Two air pistons, side by side, work the pins of a two-part resin valve. This part houses them. Heights are from its lower face.

- Piston axes: vertical, 30 mm apart. Heads 21.92 mm across and 10 mm long, stems 9.92 mm, leaving through the lower face. Stroke 3 mm.
- Under each head sits a 20 mm spring, 17 mm long when the valve is shut. Inside it the piston has a hub, 14 mm across and 14 mm long, which lands on the spring's seat after the 3 mm stroke.
- A flat cap closes the top with four M4 screws at 30 × 58 mm and a 23 × 2 mm O-ring over each piston.
- An 80 mm wide plate stands behind, its face 22 mm from the piston axes. Two M5 screws 56 mm apart at 38 mm hold the part; two 4 mm dowels 36 mm apart at 30 mm, standing out 6 mm, line it up.
- Both pistons move together on air at 0.5 to 0.7 MPa, from two M5 fittings on one end.
- 200 a year.

One block for both pistons fixes their spacing in one setting. I mill it from 6061, 44 × 72 × 56 mm, and anodise it.

Each 22 mm bore stops 20 mm above the lower face, and a 10 mm reamed hole continues for the stem. That floor carries the spring, ends the stroke and gives the stem's seal a long guide. Cones at both bore mouths lead the O-rings in.

The pistons move together, so each air port serves both: a 4 mm drilling enters from one end, crosses the first bore and breaks into the second. The ports are at 27 and 51 mm, below and above the heads throughout the stroke. On the way in, though, each head's O-ring slides past the upper drilling, whose edges could nick it if left sharp. All three of its edges in the bores are therefore rounded to 0.3 mm before the block is anodised.

Recesses of 27 mm, 1.6 mm deep, seat the cap's O-rings. The dowel holes are 4.03 mm, so the block slides onto its dowels yet keeps pistons and pins in line.

The model, in build123d:

```python
"""Cylinder block."""

import math
from typing import NamedTuple
from build123d import *

X, Y, Z = (1, 0, 0), (0, 1, 0), (0, 0, 1)
NZ = (0, 0, -1)
ORIGIN = (0, 0, 0)
CUT = Mode.SUBTRACT
M4 = (4, 0.7)
M5 = (5, 0.8)
M6 = (6, 1)
M8 = (8, 1.25)
M10 = (10, 1.5)
M12 = (12, 1.75)
M10_FINE = (10, 1)
G18, G14, G12, G34 = (9.73, 0.907), (13.16, 1.337), (20.96, 1.814), (26.44, 1.814)  # ISO 228
TAP_DRILL = {M4: 3.3, M5: 4.2, M6: 5, M8: 6.8, M10: 8.5, M12: 10.2, M10_FINE: 9, G18: 8.8, G14: 11.8, G12: 19, G34: 24.5}
HEAD_T = 44
HEAD_W = 72
HEAD_PLATE_T = 10
CYLINDER_H = 56
MOUNT_Y = 28
CYLINDER_MOUNT_H = 38
VALVE_DOWEL_Y = 18
VALVE_DOWEL_L = 16
CYLINDER_DOWEL_H = 30  # above the lower face
DOWEL_SLIP_D = 4.03  # oversize reamer: the dowels are tight in the plate behind and slide in this block
CORNER_SCREWS = [(x, y) for x in (-15, 15) for y in (-29, 29)]
AIR_PORT_H = (27, 51)
PORT_EDGE = 0.3  # radius where the upper port breaks into the bores; rounded before anodising
PIN_Y = 15
LEAD_IN = 0.6
PISTON_BORE = 22
PISTON_FLOOR = 20
STEM_BORE = 10


def frame(at=ORIGIN, z=Z, x=None):
    return Plane(at, x_dir=x or (Y if abs(z[0]) > 0.9 else X), z_dir=z)


def block(x0, x1, y0, y1, z0, z1, r=0, mode=Mode.ADD):
    with BuildSketch(Plane.XY.offset(z0)) as outline:
        with Locations(((x0 + x1) / 2, (y0 + y1) / 2)):
            RectangleRounded(x1 - x0, y1 - y0, r) if r else Rectangle(x1 - x0, y1 - y0)
    extrude(outline.sketch, z1 - z0, mode=mode)


def slab(w, h, z0, z1, r=0, at=(0, 0), mode=Mode.ADD):
    block(at[0] - w / 2, at[0] + w / 2, at[1] - h / 2, at[1] + h / 2, z0, z1, r, mode)


def turned(profile, at=ORIGIN, along=Z, radii=(), mode=Mode.ADD):
    """Revolves (radius, height) points; radii: (point number, fillet radius)."""
    axis = frame(at, along)
    with BuildSketch(Plane(at, x_dir=axis.x_dir, z_dir=-axis.y_dir)) as section:
        Polygon(*profile, align=None)
        for k, r in radii:
            fillet(section.vertices().sort_by_distance((*profile[k], 0))[0], r)
    revolve(section.sketch, Axis(at, along), mode=mode)


class Drilling(NamedTuple):
    """kind: drill, ream, tap, flat (flat-bottomed) or sink (90 degrees). size: a diameter, or a thread."""
    kind: str
    size: object
    depth: float
    at: tuple
    along: tuple = NZ
    blind: bool = False

    @property
    def d(self):
        return self.size[0] if self.kind == "tap" else self.size

    @property
    def pilot(self):
        if self.kind == "ream":
            return round(self.d - (0.2 if self.d > 5 else 0.1), 1)
        return TAP_DRILL[self.size] if self.kind == "tap" else self.d

    @property
    def pilot_depth(self):
        return self.depth + self.blind * (2 * self.size[1] if self.kind == "tap" else 1 if self.kind == "ream" else 0)

    @property
    def point(self):
        return self.pilot / 2 * math.tan(math.radians(20))


def from_top(kind, size, depth, points, z, blind=False):
    return [Drilling(kind, size, depth, (x, y, z), NZ, blind) for x, y in points]


def drill(holes):
    for h in holes:
        if h.kind == "sink":
            profile = [(0, 0), (h.d / 2, 0), (0, h.d / 2)]
        elif h.blind:
            steps = [(h.pilot / 2, h.depth), (h.pilot / 2, h.pilot_depth)] if h.pilot < h.d else []
            profile = [(0, 0), (h.d / 2, 0), (h.d / 2, h.depth), *steps, (0, h.pilot_depth + h.point)]
        else:
            profile = [(0, 0), (h.d / 2, 0), (h.d / 2, h.depth), (0, h.depth)]
        turned(profile, h.at, h.along, mode=CUT)


PINS = [(0, -PIN_Y), (0, PIN_Y)]


def head_block(height):
    slab(HEAD_T, HEAD_W, 0, height, r=1.5)


def mount_holes(screw_h, dowel_h):
    return [h for s in (-1, 1) for h in (
        Drilling("tap", M5, 9.5, (-HEAD_T / 2, s * MOUNT_Y, screw_h), X, True),
        Drilling("ream", DOWEL_SLIP_D, VALVE_DOWEL_L - HEAD_PLATE_T + 1, (-HEAD_T / 2, s * VALVE_DOWEL_Y, dowel_h), X, True))]


CYLINDER_HOLES = (from_top("ream", STEM_BORE, CYLINDER_H, PINS, CYLINDER_H) + from_top("flat", PISTON_BORE, CYLINDER_H - PISTON_FLOOR, PINS, CYLINDER_H)
                  + from_top("flat", 27, 1.6, PINS, CYLINDER_H) + from_top("tap", M4, 10, CORNER_SCREWS, CYLINDER_H, blind=True)
                  + from_top("sink", PISTON_BORE + 2 * LEAD_IN, 0, PINS,
                             CYLINDER_H - 1.6) + from_top("sink", STEM_BORE + 2 * LEAD_IN, 0, PINS, PISTON_FLOOR)
                  + [h for z in AIR_PORT_H for h in (Drilling("tap", M5, 5, (0, -HEAD_W / 2, z), Y, True),
                                                     Drilling("drill", 4, HEAD_W / 2 + 6, (0, -HEAD_W / 2, z), Y))]
                  + mount_holes(CYLINDER_MOUNT_H, CYLINDER_DOWEL_H))

with BuildPart() as part:
    head_block(CYLINDER_H)
    drill(CYLINDER_HOLES)
    # Each head's O-ring slides past the upper port on its way in
    curves = part.edges().filter_by(GeomType.LINE, reverse=True)
    fillet(curves.filter_by(lambda e: abs(e.center().Z - AIR_PORT_H[1]) < 2.5 and e.center().Y > -PIN_Y - PISTON_BORE / 2 - 1), PORT_EDGE)

result = part.part
```
